- Carries one steered, undriven front wheel of a driverless mower. 40 a year.
- Datum: the outer face of the steering knuckle; distances run outward.
- Knuckle: a weldable steel block with a 20 mm bore, which opens into an upright bore 11 mm behind the face.
- Shaft seal: 35 mm, from 16.5 to 23.5 mm.
- Inner taper bearing: 25 mm bore, back face at 25.5 mm.
- Outer taper bearing: 20 mm bore, from 64.5 to 79.75 mm.
- Spacer between them: its bore drops from 25.2 to 20.2 mm at 58.5 mm.
- Then a 3 mm washer and an M16 castle nut 19 mm high, locked by a 4 mm split pin at 98.5 mm.
- A rubber cap closes the hub; its inside is at 105.5 mm.
- Load: 3.8 kN upward in the wheel's plane at 57.5 mm, or 0.8 kN sideways at the tyre, 250 mm below the axis, together with 1.3 kN upward.

The axle must be welded to the knuckle and still run true, so I turn it from S355, which welds without preheating at this size. A pilot of 19.94 mm, 9 mm long, centres it in the bore and stops 2 mm short of the upright one. A 35 mm collar seats on the knuckle's face, gives room for the weld, and is also the seal's running surface.

At the knuckle the pothole load gives 3.8 kN × 57.5 mm = 220 N m, or 52 MPa in 35 mm. The first 25 mm section is tighter. In a corner it sees 0.8 kN × 250 mm + 1.3 kN × 32 mm = 240 N m, which is about 160 MPa. If the inner corners at 25.5 and 57.5 mm were sharp, a fatigue crack could start there. So each has a radius of 0.8 mm, which clears the bearing's 1 mm corner and the spacer's step.

The step from 25 to 20 mm lies at 57.5 mm, 1 mm before the spacer's own step, so the spacer touches only the bearings. The thread ends at 103.5 mm, 2 mm inside the cap. A 4 mm cross hole takes the pin.

CAD program (build123d, mm):

```python
"""Stub axle. z runs outward; z = 0 lies 16.5 mm outside the knuckle's face, so the brief's distances are z + 16.5."""

from build123d import *

AFT = (1, 0, 0)
RIGHT = (0, 1, 0)
HUB_Y = 409
KINGPIN_Y = 370
KNUCKLE = (45, 45, 89)
INNER_BEARING_Z = 9
SPLIT_PIN_Z = 82
STUB_STEP_Z = 41
STUB_ROOT, STUB_PILOT = KINGPIN_Y + KNUCKLE[0] / 2 - HUB_Y, (20, 9)
STUB = [(0, STUB_ROOT - STUB_PILOT[1]), (STUB_PILOT[0] / 2 - 0.03, STUB_ROOT - STUB_PILOT[1], -0.5), (STUB_PILOT[0] / 2 - 0.03, STUB_ROOT), (17.5, STUB_ROOT),
        (17.5, INNER_BEARING_Z, -1), (12.5, INNER_BEARING_Z, 0.8), (12.5, STUB_STEP_Z, -1), (10, STUB_STEP_Z, 0.8), (10, 62, -0.5), (8, 62), (8, 87, -1.5), (0, 87)]  # the radii of 0.8 guard the loaded inner corners against fatigue


def outline(points, holes=(), plane=Plane.XY):
    """A polygon; a third number rounds that corner, or chamfers it if negative. Holes are (x, y, diameter)."""
    with BuildSketch(plane) as sketch:
        Polygon(*[p[:2] for p in points], align=None)
        for x, y, size in (p for p in points if len(p) > 2 and p[2]):
            corner = sketch.vertices().sort_by_distance((x, y, 0))[0]
            fillet(corner, size) if size > 0 else chamfer(corner, -size)
        for x, y, d in holes:
            with Locations((x, y)):
                Circle(d / 2, mode=Mode.SUBTRACT)
    return sketch.sketch


def section(points):
    """The half section (radius, z) of a round piece."""
    return outline(points, plane=Plane.XZ)


def annulus(outer, inner=0, plane=Plane.XY):
    with BuildSketch(plane) as sketch:
        Circle(outer / 2)
        if inner:
            Circle(inner / 2, mode=Mode.SUBTRACT)
    return sketch.sketch


def across(y, x=0, z=0):
    """A sketch plane square to y, extruding toward +y."""
    return Plane((x, y, z), AFT, RIGHT)


with BuildPart() as part:
    revolve(section(STUB))
    extrude(annulus(4, 0, across(0, 0, SPLIT_PIN_Z)), 10, both=True, mode=Mode.SUBTRACT)

result = part.part
```
